The outermost drawers of a wooden tea box need steering on their outer side, behind the front post. The part for this sits on the flat base panel, one at each end of the box, 40,000 a year.

Take the end wall's inner face as datum. The post's edge, which borders the drawer opening, lies 9.5 mm from it. From the front frame to the back wall there are 152 mm. The drawer is 70 mm high, slides past by hand and is pushed sideways with a few newtons at most. It must not catch on anything as it goes in. The end walls are pushed onto the ends of the base, one after the other, with these parts already in place on it, and the pair should centre it between them.

A plain planed strip of spruce does this, with its grain along the drawer's travel so that the side rubs smoothly. It is 8.8 mm wide. That leaves 0.2 mm to the end wall, close enough for the pair to centre the base, and sets the guiding face 0.5 mm behind the post's edge. A drawer that has passed the post therefore meets no step.

The strip is 151 mm long, 0.5 mm short of the front frame and of the back wall, so a sawn end never holds a joint open.

Its height is 10 mm. The drawer's side is straight, so a low strip steers it as well as a tall one, and the 8.8 mm wide foot gives a glue face of about 1,300 mm². There is nothing to rout or drill.

The model, in CadQuery:

```python
"""Outer guide.

The origin is the middle of the foot, 4.6 mm from the end wall's inner face; x runs along the drawer's travel.
"""

import cadquery as cq

DEPTH = 165
CASE_H = 157
BOARD = 6.5  # one planed thickness for walls, posts, sill and drawers
FRONT_H = 79
POST_W = 16
FIT = 0.2  # room for glue across grooves and slots
END_PLAY = 0.5  # at sawn ends that are hidden, so that the shoulders close first
PANEL_T = 4  # plywood of floor and base
CELL_DEPTH = 65
GUIDE_SETBACK = 0.5  # behind the edge of its post, so that a drawer meets no step
INNER_D = DEPTH - 2 * BOARD
FLOOR_Z = CASE_H - CELL_DEPTH - PANEL_T
OPENING_TOP = CASE_H - FRONT_H
GUIDE_H = FLOOR_Z - OPENING_TOP
GUIDE_L = INNER_D - 2 * END_PLAY
OUTER_GUIDE_W = POST_W - BOARD - GUIDE_SETBACK - FIT
length = GUIDE_L
width = OUTER_GUIDE_W
thickness = GUIDE_H

result = cq.Workplane("XY").box(length, width, thickness, centered=(True, True, False))
```
